Inside a carrier's oil-filled wheel drive, this gear bridges the distance between a 20-tooth pinion and a 64-tooth wheel gear, both module 4, 20°, unshifted and 45 mm wide; the three axes lie in one line, with the idler 124 mm from the pinion and 212 mm from the wheel. It runs in two 40 × 80 × 18 ball bearings, whose inner faces lie 8 mm beyond one side of the tooth face and 5 mm beyond the other, and whose outer rings slide in their seats. The wheel's torque is 560 N m rated and 1,400 N m peak in both directions, at up to 47 rpm of the wheel; make 160 a year.

Both centre distances give the same answer: 2 × 212 / 4 − 64 = 42 teeth, and 2 × 124 / 4 − 20 = 42.

At peak, 1,400 / 0.128 = 10.9 kN acts on a tooth, or 61 MPa over 45 × 4 mm before the form factor. An idler's teeth are bent both ways in every turn, so it gets case-hardened 16MnCr5.

Torque passes from tooth to tooth and never into the shaft. That leaves no use for a key, and gear and journals are turned from one piece. Both tooth forces push the same way, so the bearings share 22 kN at peak and about 9 kN rated.

The 40 mm journals are ground for a light press fit. Shoulders of 50 mm set the inner rings at the 8 and 5 mm asked for, and widen to 53 mm where they meet the gear's faces.

The part in build123d (millimetres):

```python
"""Idler gear."""

import math
from build123d import *

BEARING_FIT = 0.02
DRIVE_M = 4
IDLER_TEETH = 42
GEAR_W = 45
BACKLASH = 0.15
V_LID = 155
LID_T = 25
CASE_DEPTH = 110
CASE_WALL = 20
BOSS_H = 32
IDLER_BEARING = (40, 80, 18)
V_CASE = V_LID + LID_T
V_FACE = V_CASE + CASE_DEPTH
V_GEAR = V_CASE + 8
V_BOSS = V_FACE - CASE_WALL - BOSS_H


def polar(r, angle, about=(0, 0)):
    return about[0] + r * math.cos(math.radians(angle)), about[1] + r * math.sin(math.radians(angle))


def shape(*points):
    """A face through corners (x, y), rounded where they are (x, y, radius)."""
    with BuildSketch() as sketch:
        Polygon(*[p[:2] for p in points], align=None)
        for x, y, radius in (p for p in points if len(p) > 2):
            fillet(sketch.vertices().sort_by_distance((x, y, 0))[0], radius)
    return sketch.sketch


def teeth(m, count, shift=0.0):
    """A hobbed 20 degree spur gear with a tooth on +x: involute flanks that run into the root along the path of the hob's corner."""
    pitch, angle, depth, step = m * count / 2, math.radians(20), m * (1.25 - shift), 360 / count
    base, root, tip = pitch * math.cos(angle), pitch - depth, pitch + m * (shift + 1)
    nose, flank = 0.2 * m, []
    corner = m * (math.pi / 4 - 1.25 * math.tan(angle)) + BACKLASH / 2 - nose * math.tan(math.pi / 4 - angle / 2)
    for s in ((depth - nose) / math.tan(angle) * (k / 6) ** 1.5 for k in range(7)):
        out = 1 + nose / math.hypot(s, depth - nose)
        x, y = s * out, pitch - (depth - nose) * out
        flank.append((math.hypot(x, y), step / 2 - math.degrees(math.atan(x / y) - (s - corner) / pitch)))
    half = (m * (math.pi / 2 + 2 * shift * math.tan(angle)) - BACKLASH) / (2 * pitch) + math.tan(angle) - angle
    low, high = (math.sqrt((r / base) ** 2 - 1) for r in (flank.pop()[0], tip))
    flank += [(base * math.hypot(1, u), math.degrees(half - u + math.atan(u))) for u in (low + (high - low) * math.sqrt(k / 6) for k in range(7))]
    foot, top, edges = flank[0][1], flank[-1][1], []
    for a in (step * k for k in range(count)):
        edges += [Edge.make_spline([Vector(polar(r, a + side * b)) for r, b in flank]) for side in (-1, 1)]
        edges.append(Edge.make_three_point_arc(polar(tip, a - top), polar(tip, a), polar(tip, a + top)))
        edges.append(Edge.make_three_point_arc(polar(root, a + foot), polar(root, a + step / 2), polar(root, a + step - foot)))
    face = Face(Wire.combine(edges)[0])
    return face if face.normal_at().Z > 0 else -face


def raise_(sketch, z0, z1, mode=Mode.ADD):
    extrude(Pos(0, 0, z0) * sketch, z1 - z0, dir=(0, 0, 1), mode=mode)


def spin(*points, mode=Mode.ADD):
    """Revolves a profile of (diameter, z) about z."""
    revolve(Plane.XZ * shape(*[(p[0] / 2, *p[1:]) for p in points]), Axis.Z, mode=mode)


def idler_profile(rim):
    journal, width = IDLER_BEARING[0] + BEARING_FIT, IDLER_BEARING[2]
    low, high, root = V_CASE - V_GEAR, V_BOSS - V_GEAR, 0.6
    return [(0, low - width + 1), (journal - 2, low - width + 1), (journal, low - width + 2), (journal, low - root), (journal + 2 * root, low), (50, low), (50, -1.5), (53, 0),
            (rim, 0), (rim, GEAR_W), (53, GEAR_W), (50, GEAR_W + 1.5), (50, high), (journal + 2 * root, high), (journal, high + root), (journal, high + width - 2),
            (journal - 2, high + width - 1), (0, high + width - 1)]


with BuildPart() as part:
    spin(*idler_profile(60))
    raise_(teeth(DRIVE_M, IDLER_TEETH), 0, GEAR_W)

result = part.part
```
